A child pushes this fender into the deck of a small toy car, over the left front wheel. It is also what small hands grab. Measure x outward from the fender's inner face, y rearward from the front axle, z up from the deck.

1. Deck sockets, both centred on x 1.25 and 6 mm deep: 2.7 × 12.2 mm at y −10, and 2.7 × 7.6 mm at y 1.5. Ribs on their long faces grip a plug 2.5 mm thick.
2. The tyre is 55 mm across, on an axle at z −15, and runs from x 6.5 to 26.3. It must turn freely.
3. The nose's flank stands at x −0.65, ahead of y −4.
4. A squeeze of 30 N toward the car at the fender's top must not break it.
5. It must not go into the mirrored sockets on the right when turned round.
6. Yearly need: 50,000, for indoor and outdoor play.

The tyre's top stands 12.5 mm over the deck, so the leaf's underside goes to 13.8 mm. That leaves 1.3 mm of air, and a 2 mm leaf brings the top to 15.8 mm.

The squeeze acts at that height and bends the tabs at the deck. With 2.5 mm of thickness and 12 + 7 mm of length, the stress is 30 × 15.8 / (19 × 2.5² / 6) = 24 MPa, which ABS bears. At 2 mm it would be 37 MPa, too near its limit. A squeeze at one end of the leaf loads one tab more, and has to be tested. The upright wall is a little thicker, 2.7 mm.

The tabs differ in length, so a fender turned round for the other side meets the short socket with its long tab. Each tab is straight near its root, then slightly drafted, with a lead-in at the end.

It is injection moulded. The leaf is open below and outward, so the tool opens straight up and down. Three ribs and a raised edge on the top are decoration.

The leaf's outer rear corner measures 82° in plan, and a child's hand closes on it. Without a round it would be a sharp point, so the leaf's three upright corners are rounded by 1 mm. The wall's two upright edges toward the tyre stay square: with the fender in place they end at the deck and under the leaf, and have no free point.

CAD program (build123d, mm):

```python
"""Front fender left."""

from math import radians, tan
from build123d import *

DRAFT = 1
RIB_DRAFT = 0.6
LAND = 2.7  # a plug's length without draft
TAB_DEPTH = 5.5
LEAF_FRONT = -19.6
LEAF_REAR = 7.5
LEAF_WIDTH = 20.4
LEAF_ROUND = 1  # on the upright corners, since small hands grab them
LEAF_TOP, LEAF_CROWN_Y, LEAF_R, LEAF_THICK = 15.8, 1, 56, 2
LEAF_RIBS = [(5, 15.8), (-1.6, 15), (-8.1, 14.2)]
LEAF_WALL = 2.5
LEAF_TABS = [(-10, 12), (1.5, 7)]  # y and length: unequal, so that a fender fits its own side only


def drafted(sketch, z0, z1, draft=DRAFT):
    """An outline at height z0, narrowing toward z1."""
    face = sketch.faces()[0]
    face = face if face.normal_at().Z > 0 else Face(Wire([e.reversed() for e in reversed(face.outer_wire().order_edges())]))
    face = face if face.normal_at().Z > 0 else -face
    solid = Solid.extrude_taper(face, (0, 0, abs(z1 - z0)), draft)
    return (solid if z1 > z0 else solid.mirror(Plane.XY)).translate((0, 0, z0))


def oblong(x0, x1, y0, y1, r=0, inset=0):
    with BuildSketch() as outline:
        with Locations(((x0 + x1) / 2, (y0 + y1) / 2)):
            Rectangle(abs(x1 - x0) - 2 * inset, abs(y1 - y0) - 2 * inset)
        if r:
            fillet(outline.vertices(), max(r - inset, 0.4))
    return outline.sketch


def centred(x, y, size, r=0, inset=0):
    return oblong(x - size[0] / 2, x + size[0] / 2, y - size[1] / 2, y + size[1] / 2, r, inset)


def prism(sketch, z0, z1):
    return Solid.extrude(sketch.faces()[0], (0, 0, z1 - z0)).translate((0, 0, z0))


def boss(x, y, d, z0, z1, draft=DRAFT):
    """A round boss or hole, d across at z0 and narrowing toward z1."""
    place = Plane((x, y, z0), z_dir=(0, 0, 1 if z1 > z0 else -1))
    height = abs(z1 - z0)
    if not draft:
        return Solid.make_cylinder(d / 2, height, place)
    return Solid.make_cone(d / 2, d / 2 - height * tan(radians(draft)), height, place)


def shrunk(sketch, inset):
    if not inset:
        return sketch
    return Face(sketch.faces()[0].outer_wire().offset_2d(-inset, kind=Kind.INTERSECTION))


def plug(x, y, size, z0, z1, lead=0.4, land=LAND):
    """A round or rectangular plug from its root at z0: a straight land, then draft, and a lead-in at z1."""
    way, length = (1 if z1 > z0 else -1), abs(z1 - z0) - lead
    land = min(land, length)
    stages = [(0, land, 0, 0), (land, length, 0, RIB_DRAFT), (length, length + lead, (length - land) * tan(radians(RIB_DRAFT)), 40)]
    solids = []
    for a, b, inset, draft in [stage for stage in stages if stage[1] > stage[0]]:
        a, b = z0 + way * a, z0 + way * b
        if isinstance(size, tuple):
            solids.append(drafted(centred(x, y, size, inset=inset), a, b, draft) if draft else prism(centred(x, y, size), a, b))
        else:
            solids.append(boss(x, y, size - 2 * inset, a, b, draft))
    return solids[0].fuse(*solids[1:]) if solids[1:] else solids[0]


def leaf_plan(r=0):
    """The leaf seen from above, its three upright corners rounded by r."""
    with BuildSketch() as plan:
        with BuildLine():
            Polyline((2, LEAF_FRONT), (0, LEAF_FRONT), (0, LEAF_REAR), (LEAF_WIDTH, LEAF_REAR), (LEAF_WIDTH - 1.4, -3))
            TangentArc((LEAF_WIDTH - 1.4, -3), (2, LEAF_FRONT), tangent=(-1.4, -3 - LEAF_REAR))
        make_face()
        if r:
            fillet([v for v in plan.vertices() if v.X < 0.01 or v.Y > LEAF_REAR - 0.01], r)
    return plan.sketch


def leaf_crown(lift):
    """All that lies under the leaf's curved top, raised by lift."""
    return Solid.make_cylinder(LEAF_R + lift, 80, Plane((-30, LEAF_CROWN_Y, LEAF_TOP - LEAF_R), x_dir=(0, 0, -1), z_dir=(1, 0, 0)))


def under_leaf():
    """The room under the leaf, outside its wall, with a round in the corner."""
    room = (drafted(oblong(LEAF_WALL, 60, -35, 35), -1, 20, RIB_DRAFT) & leaf_crown(-LEAF_THICK)).solid()
    return room.fillet(1, [room.edges().filter_by(GeomType.LINE, reverse=True).sort_by(Axis.X)[0]])


lean = LEAF_TOP * tan(radians(RIB_DRAFT))
with BuildPart() as fender:
    add(drafted(shrunk(leaf_plan(LEAF_ROUND), -lean), 0, 20, RIB_DRAFT))
    add(leaf_crown(0), mode=Mode.INTERSECT)
    add(under_leaf(), mode=Mode.SUBTRACT)
    # Three ribs and the raised edge round the tip
    for y, length in LEAF_RIBS:
        add((drafted(oblong(0.4, length, y - 0.85, y + 0.85, 0.7), LEAF_TOP - 2.5, 17, 4) & leaf_crown(0.75)).cut(leaf_crown(-0.5)))
    rim = prism(shrunk(leaf_plan(LEAF_ROUND), 0.3), 8, 18).cut(prism(shrunk(leaf_plan(), 1.3), 7, 19)) & prism(oblong(-5, 30, -30, LEAF_RIBS[2][0] - 2), 0, 20)
    add((rim & leaf_crown(0.35)).cut(leaf_crown(-0.5)))
    add([plug(LEAF_WALL / 2, y, (LEAF_WALL, length), 0, -TAB_DEPTH, 0.3) for y, length in LEAF_TABS])

result = fender.part
```
